A vacuum coupling has to bolt to a CF63 port whose holes may stand at any angle. Your part is the loose outer half of that flange, which the fitter turns by hand and then clamps. The datum is its mating face.

ISO 3669 gives 113.5 mm across, 17.5 mm thick, eight 8.4 mm holes on 92.2 mm, and an 82.55 mm wall that centres the copper gasket. The inner half carries the knife edge, on 77.2 mm. Its head is 82.4 mm across with a flat shoulder that must lie 9.5 mm deep when clamped; its neck is 63.5 mm. Behind the ring a 68 mm collar must stop it from sliding off.

The bolts pull with 100 kN in all. Helium sprayed from outside must reach the gasket's rim. It works in air and is baked at 250 °C. Yearly need: 400.

The ring has to turn freely, yet set the height of a seal when clamped. Both come from one pocket, 82.55 mm wide and 9.5 mm deep. Its wall leaves the head 0.15 mm of play on the diameter and also centres the gasket; its floor bears on the shoulder.

The 64.5 mm bore clears the neck by 0.5 mm all round and is too small to pass the collar. That leaves a floor 8 mm thick. In shear it carries 100,000 / (π × 82.55 × 8) = 48 MPa. Pressed evenly by the shoulder, it bends to about 166 MPa. That is near yield when cold, but half as much again as the 110 MPa or so at which 304L yields at 250 °C. The floor may therefore dish in the bake, so the ring is to be tested at full torque through a bake at 250 °C, and its floor then checked for flatness.

I turn it from 304L in two chuckings, then mill the holes and two leak grooves. These lie opposite each other, midway between holes, 4 mm wide and 1 mm deep, and run from the rim to the pocket. Their round bottom suits a 5 mm ball cutter.

The model, in CadQuery:

```python
"""Bolt ring."""

import cadquery as cq

EDGE_BREAK = 0.2
FLANGE_D, FLANGE_T = 113.5, 17.5
BOLTS, BOLT_CIRCLE, BOLT_HOLE = 8, 92.2, 8.4
FIRST_HOLE = 180 / BOLTS
RECESS_D = 82.55
RIM_CHAMFER = 0.5
RIM_LINE_R, RIM_LINE_DEPTH = 0.5, 0.3
POCKET_DEPTH, RING_BORE = 9.5, 64.5
LEAK_R, LEAK_DEPTH = 2.5, 1  # helium test grooves


def flange_disc(inside, bore):
    """Rim and bolt holes of a CF63 flange round an inner profile; the mating face is z = 0 and looks up."""
    section = [
        (RECESS_D / 2, 0),
        *inside,
        (bore / 2, -FLANGE_T),
        (FLANGE_D / 2, -FLANGE_T),
        (FLANGE_D / 2, 0),
    ]
    disc = cq.Workplane("XZ").polyline(section).close().revolve(360, (0, 0, 0), (0, 1, 0))
    disc = disc.edges(cq.selectors.RadiusNthSelector(-1)).chamfer(RIM_CHAMFER)
    disc = disc.faces("<Z").edges(cq.selectors.RadiusNthSelector(0)).chamfer(RIM_CHAMFER)
    disc = disc.faces(">Z").edges(cq.selectors.RadiusNthSelector(0)).chamfer(EDGE_BREAK)

    disc = (
        disc.copyWorkplane(cq.Workplane("XY"))
        .polarArray(BOLT_CIRCLE / 2, FIRST_HOLE, 360, BOLTS)
        .hole(BOLT_HOLE)
    )
    disc = disc.edges(cq.selectors.RadiusNthSelector(0)).chamfer(EDGE_BREAK)

    rim_line = (
        cq.Workplane("XZ")
        .moveTo(FLANGE_D / 2 + RIM_LINE_R - RIM_LINE_DEPTH, -FLANGE_T / 2)
        .circle(RIM_LINE_R)
        .revolve(360, (0, 0, 0), (0, 1, 0))
    )
    return disc.cut(rim_line)


ring = flange_disc([(RECESS_D / 2, -POCKET_DEPTH), (RING_BORE / 2, -POCKET_DEPTH)], RING_BORE)
leak_groove = (
    cq.Workplane("XZ")
    .center(0, LEAK_R - LEAK_DEPTH)
    .circle(LEAK_R)
    .extrude(FLANGE_D, both=True)
)

result = ring.cut(leak_groove)
```
